A compression spring in a snap switch needs a guide that also passes its thrust to a moving crank pin. Please design that guide.

Its datum is the crank pin, a Ø6 journal with 2.9 mm of room between a step and a clip. The far end of the guide runs over a fixed Ø6 pin, parallel to the first. The distance between the two pins is 93 mm at ON, 76 mm at dead centre and 97 mm at OFF.

The spring is 18.5 mm outside and 14.1 mm inside. It must be 49 mm long at dead centre, when it presses 153 N. Its far end rests on a washer, 2 mm thick with a 13 mm bore, which bears on the fixed pin and slides along the guide. Every operation runs through the full stroke. The place is dry and indoors, and 2,000 switches a year take one each.

A flat strip inside a round spring is enough here, so the rod is laser-cut from 2.5 mm S235, tumbled and zinc plated. That thickness fits the 2.9 mm on the crank pin with 0.4 mm to spare.

At dead centre the pins are 76 mm apart. Taking off 3 mm for half the fixed pin, 2 mm for the washer and 49 mm for the spring puts the shoulder 22 mm from the eye. It is 20 mm wide, so the 18.5 mm spring bears on it at both sides.

Beyond the shoulder the strip is 12.2 mm wide. Its corners measure 12.5 mm across and pass through both the spring and the washer's 13 mm bore.

A slot 6.4 mm wide slides over the fixed pin. It allows pin distances from 74.5 to 98.5 mm, so the pin never strikes its ends. The eye is 6.25 mm, a running fit on the journal.

CAD program (build123d, mm):

```python
"""Spring rod. Its eye turns on the crank pin, and its slot slides over the fixed pin, the abutment.

The crank pin stands on a disc, which turns about the same axis as the switch's rotor and throws it over.
"""

from math import cos, hypot, radians, sin
from build123d import *

PLATE = 2.5
ROTOR_SWING = 48
BREAK_RUN, MAKE_RUN = 20, 12  # the disc flies this far past dead centre before it takes the rotor along
PAST_CENTRE = ROTOR_SWING + MAKE_RUN  # of the disc at ON
DISC_SWING = PAST_CENTRE + BREAK_RUN + ROTOR_SWING
CRANK_R = 28
ABUTMENT = 104
PIN_END = 6
ROD_SHOULDER = 22


def turned(point, angle, about=(0, 0)):
    c, s = cos(radians(angle)), sin(radians(angle))
    return about[0] + point[0] * c - point[1] * s, about[1] + point[0] * s + point[1] * c


def dial(radius, angle, *corner):
    """A place beside the rotor's axis; the angle runs from upright toward the back."""
    return *turned((0, radius), -angle), *corner


CRANK_ON = 180 + PAST_CENTRE
CRANK_PIN, CRANK_PIN_OFF = dial(CRANK_R, CRANK_ON), dial(CRANK_R, CRANK_ON - DISC_SWING)
ROD_SPAN, ROD_SPAN_OFF = (hypot(x, y + ABUTMENT) for x, y in (CRANK_PIN, CRANK_PIN_OFF))
SUBTRACT = Mode.SUBTRACT


class Outline(BaseSketchObject):
    """A polygon; a third number rounds that corner."""

    def __init__(self, *corners, mode=Mode.ADD):
        face = Polygon(*[c[:2] for c in corners], align=None, mode=Mode.PRIVATE).face()
        for x, y, radius in [c for c in corners if len(c) == 3]:
            face = face.fillet_2d(radius, [face.vertices().sort_by_distance((x, y, 0))[0]])
        super().__init__(face, mode=mode)


def both_sides(*half):
    return [(-x, *rest) for x, *rest in half[::-1]] + list(half)


def circles(d, *places, mode=SUBTRACT):
    with Locations(*places):
        Circle(d / 2, mode=mode)


with BuildPart() as rod:
    with BuildSketch():
        Outline(*both_sides((7, -7.5, 5), (10, ROD_SHOULDER), (6.1, ROD_SHOULDER), (6.1, ROD_SPAN_OFF + 9, 2)))
        with Locations((0, (ROD_SPAN_OFF + ABUTMENT - CRANK_R) / 2)):
            SlotCenterToCenter(ROD_SPAN_OFF - ABUTMENT + CRANK_R + 3, PIN_END + 0.4, rotation=90, mode=SUBTRACT)
        circles(PIN_END + 0.25, (0, 0))
    extrude(amount=PLATE)

result = rod.part
```
